This is the wearing face in a picking robot's ball joints. A hardened 16 mm steel ball swings in it up to 38° for two shifts a day. No oil or grease is allowed, because goods pass underneath.

It sits in a metal cup, a 20 mm half ball that continues as a straight wall 1.5 mm past the ball's centre. A 4 mm hole runs through the cup's back and opens to 7 mm at its outside, 13 mm from the ball's centre. Nothing may stand out there.

The rod's force acts across the cup's opening: 250 N at work, 520 N in an emergency stop. A spring keeps ball and cup together. Fitters must be able to change a worn insert alone. We need 2400 a year and have a few thousand euros for tooling.

Acetal runs dry on hardened steel. The rod's force bears on half the ball's section plus the lip, 100 + 24 = 124 mm², so 520 N gives 4.2 MPa.

The insert is a shell 1.9 mm thick, bored 16.12 mm for a free fit on the ball. Its straight lip goes 1.5 mm past the ball's centre, so a force along the rod meets a wall and can't lift the ball out. The lip doesn't close in again, so the mould needs no slides.

At 2400 a year, moulding beats turning a hollow ball. The mould parts at the rim and the gate is there too, away from the running face.

A 3.85 mm stem goes through the cup's hole and is staked hot into a head that ends 12.4 mm from the centre, below the surface. The head is 5.85 mm wide, so if it were moulded on, it wouldn't pass the 4 mm hole. The stem is therefore moulded straight, as the program draws it, and ends 13.0 mm from the centre: its last 1.6 mm hold the 18.7 mm³ that the head needs. To change the insert, the fitter drills the head off.

CAD program (CadQuery, mm):

```python
"""Cup insert as moulded, with a straight stem that is hot-staked into the metal cup's countersink; the head is drilled off to change a worn insert."""

import cadquery as cq

BALL_D = 16
CUP_D = 26
CUP_LIP = 1.5
INSERT_D, STEM_HOLE, STEM_SINK, STEM_PLAY, STEM_HEAD, BALL_PLAY = 20, 4, 7, 0.15, 1, 0.12


def cup_form(d):
    """Half a ball about the origin, and on it the straight lip toward +z."""
    ball = cq.Workplane("XY").sphere(d / 2, angle2=0)
    return cq.Workplane("XY").circle(d / 2).extrude(CUP_LIP).union(ball)


STEM_D, STEM_NECK = STEM_HOLE - STEM_PLAY, (CUP_D - STEM_SINK + STEM_HOLE - STEM_PLAY) / 2
HEAD_D = STEM_D + 2 * STEM_HEAD  # as staked
STEM_L = STEM_NECK + STEM_HEAD * (STEM_D ** 2 + STEM_D * HEAD_D + HEAD_D ** 2) / (3 * STEM_D ** 2)  # as moulded: its end holds the head's volume


def cup_shell(stem_l):
    """A shell, open toward +z, with a stem that ends that far from the ball's centre."""
    stem = cq.Workplane("XY").circle(STEM_D / 2).extrude(-stem_l)
    return cup_form(INSERT_D).union(stem).cut(cup_form(BALL_D + BALL_PLAY))


result = cup_shell(STEM_L)
```
